This ring surrounds a thruster's propeller on an underwater vehicle. Measure from the middle of the four struts that carry it.

The struts stand at 45° to the vertical. They are 10 mm long along the axis, their tips lie at 38.95 mm radius, and each has an M3 thread in its tip. The propeller is 76 mm across, with its blades 22 mm aft. It gives about 6 N ahead and also runs in reverse.

A printed grille closes the aft mouth. It has a bore of 83.5 mm, and its claws reach 11 mm forward over the ring. The tips of two M3 screws, 41 mm aft on the two lower diagonals, keep it on.

Neighbours leave 43.5 mm of radius round the axis. The ring lives in fresh and sea water and gets knocked. Sixty a year.

The bore decides how much water slips past the blade tips, so it is turned: 78 mm, which leaves 1 mm round the propeller and 0.05 mm at the struts. Acetal tube suits this. It takes up little water, doesn't corrode and survives knocks.

The outside is 85 mm, so the wall is 3.5 mm and the ring keeps 1 mm from its neighbours. Four countersunk M3 screws fix it to the struts, with their heads just under the skin and 1.6 mm of wall below the countersinks.

Ahead, the bore opens to 82 mm through a short cone, which leads the water in. A 12 mm radius rounds the corner where the cone meets the bore. Aft, it widens gently to 79.2 mm.

The outside tapers to 83 mm, and its last 12 mm are straight, because the grille's claws must slide on there and sit square. Two 3.2 mm holes take the tips of the grille's screws.

The part in CadQuery (millimetres):

```python
"""Nozzle. z points aft from the struts' front face, which lies 5 mm ahead of their middle; x points down."""

import math
import cadquery as cq

CLEAR = {2: 2.4, 2.5: 2.9, 3: 3.4, 4: 4.5, 5: 5.5, 6: 6.6}  # ISO 273 medium
SINK = 2.24  # ISO 10642 head over thread diameter


def radial(radius, z, angles):
    """Planes around the z axis that face outward."""
    ways = [(math.cos(math.radians(a)), math.sin(math.radians(a))) for a in angles]
    return [cq.Plane(origin=(radius * x, radius * y, z), xDir=(0, 0, 1), normal=(x, y, 0)) for x, y in ways]


DUCT_OD = 85
DUCT_ID = 78
STRUT_ANGLES = (45, 135, 225, 315)
STRUT_THICK = 10
NOZZLE_INLET, NOZZLE_OUTLET, NOZZLE_MOUTH, NOZZLE_TAIL, TAIL_Z = -12, 52, 79.2, 83, 40  # the guard slips over the straight tail
NOZZLE_OUTSIDE = [(DUCT_OD / 2 - 0.5, NOZZLE_INLET), (DUCT_OD / 2, NOZZLE_INLET + 0.5), (DUCT_OD / 2, 16), (NOZZLE_TAIL / 2, TAIL_Z), (NOZZLE_TAIL / 2, NOZZLE_OUTLET - 0.4), (NOZZLE_TAIL / 2 - 0.4, NOZZLE_OUTLET)]
THROAT_Z, THROAT_ROUND = -6, 12
NOZZLE_INSIDE = [(41, NOZZLE_INLET), (DUCT_ID / 2, THROAT_Z), (DUCT_ID / 2, 42), (NOZZLE_MOUTH / 2, NOZZLE_OUTLET)]
GUARD_DOG_ANGLES, GUARD_DOG_Z, GUARD_DOG_HOLE = (45, 315), 46, 3.2  # the tips of two M3 screws in the lower claws hold the guard on
SINK_RADIUS = DUCT_OD / 2 - 0.2  # the strut screws lie just under the duct's skin

nozzle = (
    cq.Workplane("XZ")
    .polyline(NOZZLE_OUTSIDE + NOZZLE_INSIDE[::-1])
    .close()
    .revolve(360, (0, 0), (0, 1))
    .edges(cq.selectors.NearestToPointSelector((0, 0, THROAT_Z)))
    .fillet(THROAT_ROUND)
)

# the countersinks start 1 mm above the heads, clear of the skin
for plane in radial(SINK_RADIUS + 1, STRUT_THICK / 2, STRUT_ANGLES):
    nozzle = nozzle.copyWorkplane(cq.Workplane(plane)).pushPoints([(0, 0)]).cskHole(CLEAR[3], SINK * 3 + 2, 90, depth=6)

for plane in radial(NOZZLE_TAIL / 2 + 1, GUARD_DOG_Z, GUARD_DOG_ANGLES):
    nozzle = nozzle.copyWorkplane(cq.Workplane(plane)).pushPoints([(0, 0)]).hole(GUARD_DOG_HOLE, depth=5)

result = nozzle
```
